A pruning machine of up to 1,000 kg stands on two track units and two castors. This part joins the foot of one frame post to the two side plates of the track unit below it.

- The post ends in a square tube, 60 x 60 x 4 mm, cut level. It is welded down on this part, midway between the plates.
- The side plates are upright, 6 mm thick, with inner faces 168 mm apart.
- Each plate has two 11 mm holes for M10 bolts, 84 mm apart along the track, centred on the post and 10 mm below its foot. Bolts go in from outside, and no spanner reaches between the plates.
- The belt's lugs pass 35 mm below the post's foot.
- Load: 5 kN down and 3.5 kN along the track. A separate strut takes the turning moment.
- Outdoors, in mud. 20 a year.

The part is a short beam between two plates, with its load in the middle. A piece of 140 x 20 mm flat bar in S355, sawn 168 mm long, does that with no welding of its own.

Half the load acts 54 mm from the tube's edge, so the bending moment is 2,500 N x 54 mm = 135 N m. On a section 140 wide and 20 high that is about 15 MPa. The bolts set the height, not the stress: an M10 thread in the end of a 20 mm bar keeps 5 mm of steel above and below it. The bar also leaves 15 mm over the belt's lugs.

Nuts can't be held between the plates, so each end has two blind M10 threads, 23 mm deep and 84 mm apart. The four bolts share 6 kN, or 1.5 kN each. The 140 mm width leaves 28 mm from each bolt to the bar's edge.

CAD program (build123d, mm):

```python
"""Track bridge.

X runs along the track, Y up and Z from plate to plate; the origin is the bar's middle, 10 mm below the post's foot.
"""

import math
from collections import namedtuple
from build123d import *

Bore = namedtuple("Bore", "at along d depth pitch blind reamed", defaults=(0, False, False))  # a drilled hole; one with a pitch is tapped
BOTH = (-1, 1)
Z = Vector(0, 0, 1)
STANDING = (Align.CENTER, Align.CENTER, Align.MIN)
PITCH = {3: 0.5, 4: 0.7, 5: 0.8, 6: 1, 8: 1.25, 10: 1.5, 12: 1.75, 14: 2, 16: 2, 20: 2.5}
BRIDGE_W, BRIDGE_T, BRIDGE_PITCH = 140, 20, 84
TRACK_GAP = 168


def tan(angle):
    return math.tan(math.radians(angle))


def rod(start, way, d, length, mode=Mode.ADD):
    """Adds a cylinder to the open part, or cuts one from it."""
    with Locations(Plane(Vector(start), z_dir=way).location):
        Cylinder(d / 2, length, align=STANDING, mode=mode)


def drill(bores):
    """Drills the open part; a blind thread has three pitches of core hole and the drill's point under it."""
    for bore in bores:
        at, along = Vector(bore.at), Vector(bore.along)
        rod(at, along, bore.d, bore.depth, Mode.SUBTRACT)
        if bore.blind:
            core, deep = round(bore.d - bore.pitch, 1), bore.depth + 3 * bore.pitch
            rod(at, along, core, deep, Mode.SUBTRACT)
            with Locations(Plane(at + along * deep, z_dir=along).location):
                Cone(core / 2, 0, core / 2 * tan(31), align=STANDING, mode=Mode.SUBTRACT)


def tapped(points, along, d, depth, blind=False, pitch=None):
    return [Bore(tuple(at), tuple(along), d, depth, pitch or PITCH[d], blind) for at in points]


BRIDGE_BORES = [bore for side in BOTH for bore in tapped([(k * BRIDGE_PITCH / 2, 0, side * TRACK_GAP / 2) for k in BOTH], -side * Z, 10, 23, blind=True)]

with BuildPart() as bridge:
    Box(BRIDGE_W, BRIDGE_T, TRACK_GAP)
    drill(BRIDGE_BORES)

result = bridge.part
```
